The hub joins a crawler's wheel to its axle. Zero is the axle's shoulder, outward is positive.

- Axle: 10 mm, ending at 8.3, with a 3 mm cross hole at 5.1.
- Wheel: 17 mm centre bore, seating at 2.3, with 6.5 mm of web there. It takes two M6 screws on a 36 mm circle, and two jacking screws press on the same circle, at right angles to them.
- Bearing cartridge behind: a 26 mm nose ending at -0.9, with a 0.8 mm grit washer in front of it, and a 49 mm flange whose face is at -9.7. Four M3 countersunk screws hold that flange on a 40 mm circle.

The cartridge must come out with the hub still fixed to the axle. Torque peaks at 3 N m. Sewage and grit all round. 240 a year.

The cartridge's screws lie behind the hub, so the hub has to let a key past. Four notches, 10 mm wide, are cut in from its 45 mm edge on the screws' circle. They are turned 61 degrees from the M6 holes, which leaves solid metal under the jacking screws.

A 3 mm spring pin through boss and axle carries the drive: 3 N m at 5 mm radius is 300 N on each of two sections. The boss is 17 mm across and the pin 16 long, so the fitted wheel's bore keeps it in.

On the inner side a 27 mm cup, 5.2 mm deep, reaches back over the cartridge's nose. Grit then has to come round a corner and past the washer before it meets a seal.

The hub is turned from both ends in brass, then notched and drilled. Brass does not rust, but sewage can draw out its zinc, and ammonia can crack it where the pin strains it, so the hub is to be rinsed after each run. The rinse does not reach the pin under the wheel's bore, so the axle's end, the pin and the boss are greased with waterproof grease as they go together, and the boss is looked over for cracks whenever the wheel is off. The M6 threads run through the full 7.5 mm of the disc.

CAD program (OpenSCAD, mm):

```openscad
// Hub. z runs outward from the crawler's middle plane; the axle's shoulder, the brief's zero, lies at z = HUB_Y = 54.2.

$fn = 96;
eps = 0.01;

LEAD = 0.5;  // lead-in chamfers
LEAD_SMALL = 0.3;
RUN = 0.04;
DOWEL = 3;
WHEEL_W = 21;
WHEEL_Y = 45;
BOSS_D = 17;
BOSS_HOLE = 7;
WHEEL_PCD = 36;
WEB_Z = 11.5;
AXLE_D = 10;
AXLE_END = 62.5;
HUB_Y = 54.2;
HUB_PIN_Y = 59.3;
HUB_D = 45;
HUB_BELL_D = 27;
HUB_BELL_Y = 49;
HUB_NOTCH_W = 10;  // the cartridge's screws pass here, so the hub stays pinned to its axle
HUB_NOTCH_ANGLE = 61;
CARTRIDGE_PCD = 40;

function toward(from, to, distance) = from + (to - from) / norm(to - from) * distance;

// Half the section of a turned piece through (diameter, z); a third number chamfers that corner.
module half_section(corners) {
    n = len(corners);
    places = [for (corner = corners) [corner[0] / 2, corner[1]]];
    polygon([
        for (k = [0 : n - 1])
            each (len(corners[k]) > 2
                ? [for (other = [places[(k + n - 1) % n], places[(k + 1) % n]])
                      toward(places[k], other, corners[k][2])]
                : [places[k]])
    ]);
}

// Drilled down from z = 0.
module drilled(d, depth) {
    translate([0, 0, -depth - eps])
        cylinder(d = d, h = depth + 2 * eps);
}

// A hole along x through the axis.
module cross_hole(d, z, length) {
    translate([0, 0, z])
        rotate([0, 90, 0])
            cylinder(d = d, h = length, center = true);
}

// Round at this spot, and running out along +x.
module notch(spot, width, length) {
    hull()
        for (x = [0, length])
            translate([spot[0] + x, spot[1]])
                circle(d = width);
}

HUB_FACE_Y = WHEEL_Y + WEB_Z;

module hub_notches() {
    for (k = [0 : 3])
        rotate(HUB_NOTCH_ANGLE + 90 * k)
            notch([CARTRIDGE_PCD / 2, 0], HUB_NOTCH_W, HUB_NOTCH_W);
}

end = WHEEL_Y + WHEEL_W;

module hub() {
    difference() {
        rotate_extrude()
            half_section([
                [HUB_BELL_D, HUB_BELL_Y, LEAD],
                [HUB_D, HUB_BELL_Y, LEAD],
                [HUB_D, HUB_FACE_Y, LEAD],
                [BOSS_D - RUN, HUB_FACE_Y],
                [BOSS_D - RUN, end, LEAD],
                [BOSS_HOLE, end, LEAD],
                [BOSS_HOLE, AXLE_END + LEAD],
                [AXLE_D, AXLE_END + LEAD],
                [AXLE_D, HUB_Y, LEAD_SMALL],
                [HUB_BELL_D, HUB_Y]
            ]);
        for (angle = [0, 180])
            rotate(angle)
                translate([WHEEL_PCD / 2, 0, HUB_FACE_Y])
                    drilled(6, HUB_FACE_Y - HUB_BELL_Y);
        translate([0, 0, HUB_BELL_Y - eps])
            linear_extrude(HUB_FACE_Y - HUB_BELL_Y + 2 * eps)
                hub_notches();
        cross_hole(DOWEL, HUB_PIN_Y, BOSS_D);
    }
}

hub();
```
